- Joins propeller, rotor bell and bearings of a 21,500 rpm outrunner motor. Heights are in mm above the motor's mounting face.
- Two ball bearings, bore 3.992 to 4.000, inner ring 5.6 outside, at 1.5 to 5.5 and 10.5 to 14.5. They are already in the motor, so the shaft must go in and out by hand.
- Bell hub: bore 5.5, from 17 to 21.5, fixed for good and pressed on before the bearings are met.
- Propeller: 5 mm reamed bore, 8 high, standing on the hub at 21.5. An M5 flange nut 7.1 high goes above it.
- Below: an M2.5 x 5 screw and a 0.8 washer, which seats at -0.5, hold the rotor down. Round the shaft, between the washer and the lower bearing's inner ring, sit a 4 x 1.5 O-ring squeezed to 1.2 and a brass cup with a 4.1 hole, which takes up the other 0.8.
- Loads: 25 N of lift, 0.31 N m, dust.
- 8,000 a year.

Bearing fit decides the material and the finish. The journal is ground to 3.99 mm, below the smallest bearing bore, so the bell slides in by hand. I turn the shaft from 420 stainless steel, which hardens, so that the sliding seat resists wear, and withstands damp, then grind it.

Diameters step up from both ends to a collar, so everything goes on from its own end. A 5.4 mm neck starts at 14.5 mm. Its shoulder rests on the upper inner ring alone, inside that ring's 5.6 mm. A grinding wheel can't cut a sharp corner between journal and shoulder, and the radius that it leaves can hold the ring off the shoulder. So the wheel runs out into a groove 0.5 mm wide and 0.1 mm deep, turned right below the shoulder before grinding. The turning tool's corner radius is 0.1 mm at most, so what it leaves stays clear of the ring, which still has the other 3.5 mm of its width on the journal. A 7 mm collar stops the bell hub at 17 mm, and a 5.53 mm seat holds the hub by a 0.03 mm press.

Above it, a smooth 4.98 mm shank centres the propeller up to 27 mm. The M5 thread then runs to 37 mm, just past the nut. A 2.5 mm bore from the top, 20 mm deep, saves weight and ends at the collar. The lower end is tapped M2.5.

CAD program (CadQuery, mm):

```python
"""Motor shaft."""

from math import radians, tan
import cadquery as cq

BEARING_BORE = 4
BEARING_W = 4
BEARING_Z = (1.5, 10.5)
TUBE_TOP = BEARING_Z[1] + BEARING_W
PRESS = 0.03
LEAD_IN = 0.3
CAP_HUB_Z = 17
SEAT_Z = 21.5
CUP_NOSE = 0.3
CUP_FLOOR = 0.5
O_RING_GAP = 1.2
SHAFT_END = BEARING_Z[0] - CUP_NOSE - CUP_FLOOR - O_RING_GAP
SHAFT_TOP = 37
SHAFT_D = 5
SHANK_D = SHAFT_D - 0.02  # centres the propeller's reamed bore
SHAFT_SEAT_D, COLLAR_D, COLLAR_T, NECK_D = 5.5, 7, 1, 5.4
JOURNAL_D = BEARING_BORE - 0.01  # 4 f6, under the smallest bore of a 684: the bell slides in and out by hand
GROOVE_W, GROOVE_DEPTH = 0.5, 0.1  # the grinding wheel runs out here, so that the upper inner ring meets its shoulder; tool radius 0.1 at most
HOLLOW_D, HOLLOW_L = 2.5, 20  # down to the collar, so the journal stays solid at the upper bearing
END_THREAD, END_CORE, END_THREAD_L, END_HOLE_L = 2.5, 2.05, 5.5, 7.5


def drill_point(d):
    return d / 2 / tan(radians(59))


journal, seat, top, c = JOURNAL_D / 2, (SHAFT_SEAT_D + PRESS) / 2, SHANK_D / 2, LEAD_IN
collar, seat_top, tapped, drilled = CAP_HUB_Z - COLLAR_T, SEAT_Z - 0.2, SHAFT_END + END_THREAD_L, SHAFT_END + END_HOLE_L
shaft = (
    cq.Workplane("XZ")
    .polyline([
        (END_THREAD / 2, SHAFT_END), (journal - c, SHAFT_END), (journal, SHAFT_END + c), (journal, TUBE_TOP - GROOVE_W),
        (journal - GROOVE_DEPTH, TUBE_TOP - GROOVE_W), (journal - GROOVE_DEPTH, TUBE_TOP), (NECK_D / 2, TUBE_TOP),
        (NECK_D / 2, collar), (COLLAR_D / 2, collar), (COLLAR_D / 2, CAP_HUB_Z), (seat, CAP_HUB_Z), (seat, seat_top - 2 * c), (top, seat_top),
        (top, SHAFT_TOP - 0.5), (top - 0.5, SHAFT_TOP), (HOLLOW_D / 2 + c, SHAFT_TOP), (HOLLOW_D / 2, SHAFT_TOP - c / tan(radians(30))),
        (HOLLOW_D / 2, SHAFT_TOP - HOLLOW_L), (0, SHAFT_TOP - HOLLOW_L - drill_point(HOLLOW_D)), (0, drilled + drill_point(END_CORE)),
        (END_CORE / 2, drilled), (END_CORE / 2, tapped), (END_THREAD / 2, tapped),
    ])
    .close()
    .revolve(360, (0, 0, 0), (0, 1, 0))
)

result = shaft
```
